One piece should do two jobs at the rear end of a small motor shaft: clamp the rear bearing and carry the magnet ring that a sensor reads. It turns at up to 6,000 rpm, in both directions.

Sizes in mm, heights forward from the magnet's rear face. The ring is 19 x 15 x 1.5 and must run true. The shaft has an M10 x 0.5 thread from 0.2 to 4.2, and the bearing's inner ring, 11.5 across, has its face at 5. Fixed parts around it leave a 20 bore up to 3, a 12.2 bore from there to 4.2, then a 12.6 spring washer up to the bearing. Behind 0 lies a circuit board, so tools can reach it only from behind, before that board is fitted. 2,000 a year.

The magnet has to run true to the thread that holds the hub, so ring seat and thread are cut in one chucking, from 6061-T6 bar.

The magnet is bonded on a 14.96 mm seat, 1.5 mm long, against a 19 mm web 1 mm thick. The web ends at 2.5 mm, 0.5 mm before the fixed bore narrows. From there a nose of 11.4 mm reaches the bearing. It touches only the inner ring, clears the 12.2 mm bore by 0.4 mm and keeps 0.7 mm of wall over the thread.

There is no room for a hexagon, so two holes of 1.2 mm in the rear face take a pin spanner. They are 1.6 mm deep on a 12.5 mm circle, between thread and magnet seat. The shaft turns both ways and could unscrew the hub, so the fine thread, engaged over 4 mm, is set with thread locker.

The part in build123d (millimetres):

```python
"""Motor hub."""

from build123d import *

EDGE = 0.2
LEAD_IN = 0.3  # chamfer on the magnet's seat
BOND = 0.04  # play of a bonded seat, off its diameter
MOUTH = 0.15  # chamfer at both ends of the thread and on the nose's end
SHAFT_BEARING = (10.0, 15.0, 4.0)  # 6700
REAR_BEARING_Z = 22.0
MOTOR_RING = (19.0, 15.0)
MOTOR_RING_Z = 17.0
MAGNET_RING_T = 1.5
SHAFT_D = SHAFT_BEARING[0]
HUB_WEB_TOP, HUB_NOSE_D = 2.5, 11.4
HUB_L = REAR_BEARING_Z - MOTOR_RING_Z
SPANNER_CIRCLE, SPANNER_HOLE_D, SPANNER_DEPTH, SPANNER_ANGLES = 12.5, 1.2, 1.6, [90, 270]
MOTOR_HUB = (
    [(MOTOR_RING[1] - BOND, 0, LEAD_IN), (MOTOR_RING[1] - BOND, MAGNET_RING_T), (MOTOR_RING[0], MAGNET_RING_T, EDGE),
     (MOTOR_RING[0], HUB_WEB_TOP, EDGE), (HUB_NOSE_D, HUB_WEB_TOP), (HUB_NOSE_D, HUB_L, MOUTH)],
    [(SHAFT_D, 0, MOUTH), (SHAFT_D, HUB_L, MOUTH)])
ON_FLOOR = (Align.CENTER, Align.CENTER, Align.MIN)


def ring_of(circle, angles, z=0.0):
    """Places on a bolt circle, each with its x pointing outward."""
    return [Rot(0, 0, a) * Pos(circle / 2, 0, z) for a in angles]


def chamfered(outside, inside):
    """The two sides of a turned section as plain (diameter, z) corners."""
    loop = outside + inside[::-1]

    def corners(k):
        d, z, *chamfer = loop[k]
        if not chamfer:
            return [(d, z)]
        ways = [Vector((loop[n][0] - d) / 2, loop[n][1] - z).normalized() * chamfer[0] for n in (k - 1, (k + 1) % len(loop))]
        return [(d + 2 * way.X, z + way.Y) for way in ways]

    return ([p for k in range(len(outside)) for p in corners(k)], [p for k in range(len(outside), len(loop)) for p in corners(k)][::-1])


def half_section(outside, inside):
    """The sketch that is revolved about z."""
    outer, inner = chamfered(outside, inside)
    with BuildSketch(Plane.XZ) as sketch:
        Polygon(*[(d / 2, z) for d, z in outer + inner[::-1]], align=None)
    return sketch.sketch


with BuildPart() as hub:
    revolve(half_section(*MOTOR_HUB), Axis.Z)
    with Locations(*ring_of(SPANNER_CIRCLE, SPANNER_ANGLES)):
        Cylinder(SPANNER_HOLE_D / 2, SPANNER_DEPTH, align=ON_FLOOR, mode=Mode.SUBTRACT)

result = hub.part
```
